A pH meter's console needs a cover for its front face that also closes the joint round the display window, against splashes (IP54) and wiping with water or 70% ethanol at 5 to 60 °C. From the middle of the face (x right, y up, mm), it lies in a recess of 238x195, corners 9, depth 0.3; the 140x107 window is centred at 0,29 in a 140.4x107.4 pocket, flush with the recess floor, over a 130x97.5 picture. Seven keys of 19x9, corners 3.5, at ±18.5,-45; ±55.5,-45; 0,-59 and ±55.5,-59, and one of 17x17, corners 5, at 0,-78.5, move through it in shell holes 0.25 larger all round; 5,000 are needed a year.

The cover is polycarbonate film with an adhesive back, cut on a steel-rule die. A flat outline with plain holes needs no mould. Its 0.3 mm thickness fills the recess, so a cloth can't catch its outer edge. The outline is 237.6 x 194.6 mm, which leaves 0.2 mm all round for placing it.

The display opening is 132 x 99 mm. It clears the picture by 1 mm at the sides and 0.75 mm above and below, and the film laps 4 mm onto the window, so its adhesive bridges the 0.2 mm gap round the pane.

The key openings are 0.6 mm larger than the keys all round. With the film centred, they lie 0.35 mm back from the shell's holes; placed 0.2 mm off, the film is still 0.35 - 0.2 = 0.15 mm back. Openings only 0.4 mm larger would lie 0.15 mm back, which is too little: placed 0.2 mm off, the film would reach 0.05 mm into a hole, and a key pushed to that side would rub on its edge. The narrowest web, between the two rows of small keys, is 14 - 10.2 = 3.8 mm, enough for the die's blades. Resistance to repeated ethanol wiping is to be tested.

The model, in FreeCAD:

```python
"""Overlay."""

import FreeCAD as App
import Part
from FreeCAD import Vector

WIDTH = 242
LENGTH = 199
CORNER = 11
FILM = 0.3
FILM_MARGIN = 2
VIEW, VIEW_Y = (132, 99), 29
KEY = (19, 9, 3.5)
POWER_KEY = (17, 17, 5)
KEY_PITCH, KEY_ROWS = 37, (-45, -59, -78.5)
KEYS = [(k * KEY_PITCH, KEY_ROWS[0]) for k in (-1.5, -0.5, 0.5, 1.5)] + [(k * KEY_PITCH, KEY_ROWS[1]) for k in (-1.5, 0, 1.5)]
POWER = (0, KEY_ROWS[2])
KEYPAD = (KEY, KEYS), (POWER_KEY, [POWER])


def slab(size, corner, z0, z1, spots=((0, 0),)):
    """Blocks or pockets, with round corners."""
    width, length = size
    block = Part.makeBox(width, length, z1 - z0, Vector(-width / 2, -length / 2, z0))
    upright = [e for e in block.Edges if abs(e.tangentAt(e.FirstParameter).z) > 0.5]
    block = block.makeFillet(corner, upright)
    return [block.translated(Vector(x, y, 0)) for x, y in spots]


def grown(size, by):
    return size[0] + 2 * by, size[1] + 2 * by


overlay = slab(grown((WIDTH, LENGTH), -FILM_MARGIN - 0.2), CORNER - FILM_MARGIN - 0.2, 0, FILM)[0]
pockets = slab(VIEW, 0.5, 0, FILM, [(0, VIEW_Y)])
for key, spots in KEYPAD:
    pockets += slab(grown(key, 0.6), key[2] + 0.6, 0, FILM, spots)  # back from the shell's holes, even with the film 0.2 off

result = overlay.cut(pockets)
Part.show(result)
```
